- Carries a gripper finger and slides 4 mm outward. Three per gripper, 3,600 a year.
- Datum: slot floor, and radius from the gripper's centre line, jaw closed.
- Slot: anodised aluminium, 16 wide, 7 high, neck 8.3, from radius 18.5 to 36.5.
- Cover plate: underside at 9.5, notch 8.6 wide from radius 14.5 outward. A fixed tube, 11.5 across, stands on the centre line.
- Cam: T-track inclined 38° from vertical, its floor at radius 7.2 at height 4.1, running outward as it descends. Track 8.4 × 3, neck 4.6, lips 2.5 thick. It rises 5.12 to open the jaw, pushing up with 231 N, and pulls down with 189 N to close.
- Finger: face at 20.5; two M4 screws 12 apart, centred on radius 26. Its 8 mm slot fits over the jaw at h9; a 3 mm cross key midway enters the jaw 2 deep at H9. Dust-cover lip 2 × 1.
- Finger load: 142 N, 30 above that face. Nitriding is not available.

The jaw slides on two faces at once, foot and hook, so both must be hard. I mill it from 16MnCr5 and case harden it thinly, with the finger face stopped off to keep its threads soft. Only the foot is ground, to 15.92 × 6.92 mm. The hook is milled to size.

A nose reaches 9 mm inward under the cover plate, 0.26 mm clear of it. The hook on it has a head 7.98 × 2.88 mm, which leaves 0.12 mm in the track, a 4 mm web and a 3 mm groove for the 2.5 mm lips. Closing pulls with at most 189 / sin 38° = 307 N, about 18 MPa under the lips. The nose's tip is chamfered 1 mm on each side to find the track.

Above the foot the jaw keeps the finger's 8 mm locating width, broken by the key slot and the 2 × 1 mm groove for the dust cover, so one width serves both notch and finger.

The model, in FreeCAD:

```python
"""Jaw. T-section slide along x; the hook reaches inward, toward -x, under the cover plate.

x = 0 is the inner end of the part that carries the finger, at radius 15.5 with the jaw closed.
z = 0 is the underside of the foot, 0.04 above the slot floor.
"""

import FreeCAD as App
import Part
from FreeCAD import Vector
from math import cos, radians, sin, tan

EDGE = 0.3  # broken edges
DRILL_POINT = 140  # degrees, at the bottom of blind holes
PITCH = {3: 0.5, 4: 0.7, 5: 0.8}  # ISO metric coarse
SLIDE_PLAY = 0.08  # ground steel in its guide, before coating
PHOSPHATE = 0.003
FINGER_TOLERANCE = 0.036
KEY_TOLERANCE = 0.025
JAW_STROKE = 4  # each jaw, outward from closed
WEDGE = 38  # degrees from the centre line
PISTON_STROKE = JAW_STROKE / tan(radians(WEDGE))
HEADROOM = 0.3  # cam and hooks under the cover plate
BODY_H = 37
PILOT_H = 2
GUIDE_D, GUIDE_H = 73, 18
SLOT_W, SLOT_H, SLOT_Z = 16, 7, 6.5  # the wide part of a T-slot and its floor
PLATE_T = 2
JAW_L, JAW_RISE = 21, 9
FINGER_W, FINGER_KEY = 8, 3  # 8 h9 locates the finger, 3 H9 keys it
JAW_W = FINGER_W - FINGER_TOLERANCE / 2 - 2 * PHOSPHATE  # in the middle of h9 once coated
JAW_R = GUIDE_D / 2 - JAW_L  # inner end when closed
FOOT_W, FOOT_H = SLOT_W - SLIDE_PLAY, SLOT_H - SLIDE_PLAY
FOOT_CORNER = 0.5  # chamfer on the foot's outer corners
JAW_H = GUIDE_H - SLOT_Z + JAW_RISE
KEY_W, KEY_DEPTH = FINGER_KEY + KEY_TOLERANCE / 2 + 2 * PHOSPHATE, 2  # in the middle of H9 once coated
FINGER_THREAD, FINGER_PITCH = 4, 12  # two M4 x 0.7
FINGER_THREAD_L, FINGER_DRILL_L = 8, 9.5
FINGER_HOLES = (JAW_L / 2 - FINGER_PITCH / 2, JAW_L / 2 + FINGER_PITCH / 2)
BOOT_DROP, BOOT_W, BOOT_DEPTH, BOOT_CORNER = 3, 2, 1, 0.5  # groove for the optional dust cover
NOSE_L = 9  # the hook's reach inward from x = 0, under the cover plate
NOSE_LEAD = 1  # chamfer on both sides of its tip, which finds the cam's track
NOSE_CORNER = (FOOT_W - JAW_W) / 2 + NOSE_LEAD
NOSE_H = GUIDE_H - PLATE_T - HEADROOM - SLOT_Z
HOOK_WEB_W, HOOK_GROOVE_W = 4, 3
CAM_LIFT = 0.5  # above the body's pilot when closed
TRACK_R = 7.2  # where a track's floor meets the top face
TRACK_H = 3
HOOK_PLAY = 0.12  # hook and track are milled to size and stay as hardened
HOOK_T = TRACK_H - HOOK_PLAY
TOP_Z = BODY_H + GUIDE_H
PLATE_Z = TOP_Z - PLATE_T
JAW_Z = BODY_H + SLOT_Z + SLIDE_PLAY / 2
CAM_Z = BODY_H + PILOT_H + CAM_LIFT
CAM_H = round(PLATE_Z - HEADROOM - PISTON_STROKE - CAM_Z, 1)
WEDGE_NORMAL = Vector(cos(radians(WEDGE)), 0, sin(radians(WEDGE)))
WEDGE_WAY = Vector(sin(radians(WEDGE)), 0, -cos(radians(WEDGE)))
TRACK_AT = Vector(TRACK_R, 0, CAM_H)
HOOK_AT = TRACK_AT + Vector(-JAW_R, 0, CAM_Z - JAW_Z) + WEDGE_NORMAL * (HOOK_PLAY / 2)


def face(points):
    return Part.Face(Part.makePolygon(points + points[:1]))


def core(thread):
    """Tap drill of a coarse thread."""
    return round(thread - PITCH[thread], 1)


def point_length(d):
    return d / 2 / tan(radians(DRILL_POINT / 2))


def drilled(*steps, mouth=EDGE):
    """The room of a blind hole under z = 0: (diameter, depth) steps, a chamfered mouth and the drill's point."""
    outline, top = [(0, 0), (steps[0][0] / 2 + mouth, 0)], mouth
    for d, depth in steps:
        outline += [(d / 2, -top), (d / 2, -depth)]
        top = depth
    outline.append((0, -top - point_length(steps[-1][0])))
    return face([Vector(x, 0, z) for x, z in outline]).revolve(Vector(0, 0, 0), Vector(0, 0, 1), 360)


def tapped(thread, length, depth):
    return drilled((thread, length), (core(thread), depth))


half = [
    (FOOT_W / 2 - EDGE, 0),
    (FOOT_W / 2, EDGE),
    (FOOT_W / 2, FOOT_H - EDGE),
    (FOOT_W / 2 - EDGE, FOOT_H),
    (JAW_W / 2, FOOT_H),
    (JAW_W / 2, NOSE_H),
]
section = half + [(-y, z) for y, z in reversed(half)]
jaw = face([Vector(-NOSE_L, y, z) for y, z in section]).extrude(Vector(NOSE_L + JAW_L, 0, 0))
jaw = jaw.fuse(Part.makeBox(JAW_L, JAW_W, JAW_H - NOSE_H, Vector(0, -JAW_W / 2, NOSE_H))).removeSplitter()
plan = [
    (-NOSE_L, -FOOT_W / 2 + NOSE_CORNER),
    (-NOSE_L + NOSE_CORNER, -FOOT_W / 2),
    (JAW_L - FOOT_CORNER, -FOOT_W / 2),
    (JAW_L, -FOOT_W / 2 + FOOT_CORNER),
    (JAW_L, FOOT_W / 2 - FOOT_CORNER),
    (JAW_L - FOOT_CORNER, FOOT_W / 2),
    (-NOSE_L + NOSE_CORNER, FOOT_W / 2),
    (-NOSE_L, FOOT_W / 2 - NOSE_CORNER),
]
jaw = jaw.common(face([Vector(x, y, 0) for x, y in plan]).extrude(Vector(0, 0, JAW_H))).removeSplitter()

# Finger face: key slot and two threads
jaw = jaw.cut(Part.makeBox(KEY_W, JAW_W, 2 * KEY_DEPTH, Vector((JAW_L - KEY_W) / 2, -JAW_W / 2, JAW_H - KEY_DEPTH)))
jaw = jaw.makeChamfer(EDGE, [e for e in jaw.Edges if e.CenterOfMass.z > JAW_H - 0.01])
for x in FINGER_HOLES:
    jaw = jaw.cut(tapped(FINGER_THREAD, FINGER_THREAD_L, FINGER_DRILL_L).translated(Vector(x, 0, JAW_H)))

# Groove all round for a dust cover
boot_z = JAW_H - BOOT_DROP - BOOT_W
groove = Part.makeBox(JAW_L, JAW_W, BOOT_W, Vector(0, -JAW_W / 2, boot_z))
neck = Part.makeBox(
    JAW_L - 2 * BOOT_DEPTH, JAW_W - 2 * BOOT_DEPTH, BOOT_W, Vector(BOOT_DEPTH, BOOT_DEPTH - JAW_W / 2, boot_z)
)
neck = neck.makeFillet(BOOT_CORNER, [e for e in neck.Edges if e.BoundBox.ZLength > BOOT_W / 2])
jaw = jaw.cut(groove.cut(neck))

# Inclined T-hook
hook_top = HOOK_T + HOOK_GROOVE_W
half = [
    (FOOT_W, hook_top - JAW_L),
    (FOOT_W, hook_top),
    (HOOK_WEB_W / 2, hook_top),
    (HOOK_WEB_W / 2, HOOK_T),
    (JAW_W / 2, HOOK_T),
    (JAW_W / 2, 0),
]
around = half + [(-y, n) for y, n in reversed(half)]
start = HOOK_AT - WEDGE_WAY * JAW_L
room = face([start + Vector(0, y, 0) + WEDGE_NORMAL * n for y, n in around]).extrude(WEDGE_WAY * (2 * JAW_L))
jaw = jaw.cut(room).removeSplitter()

result = jaw
Part.show(result)
```
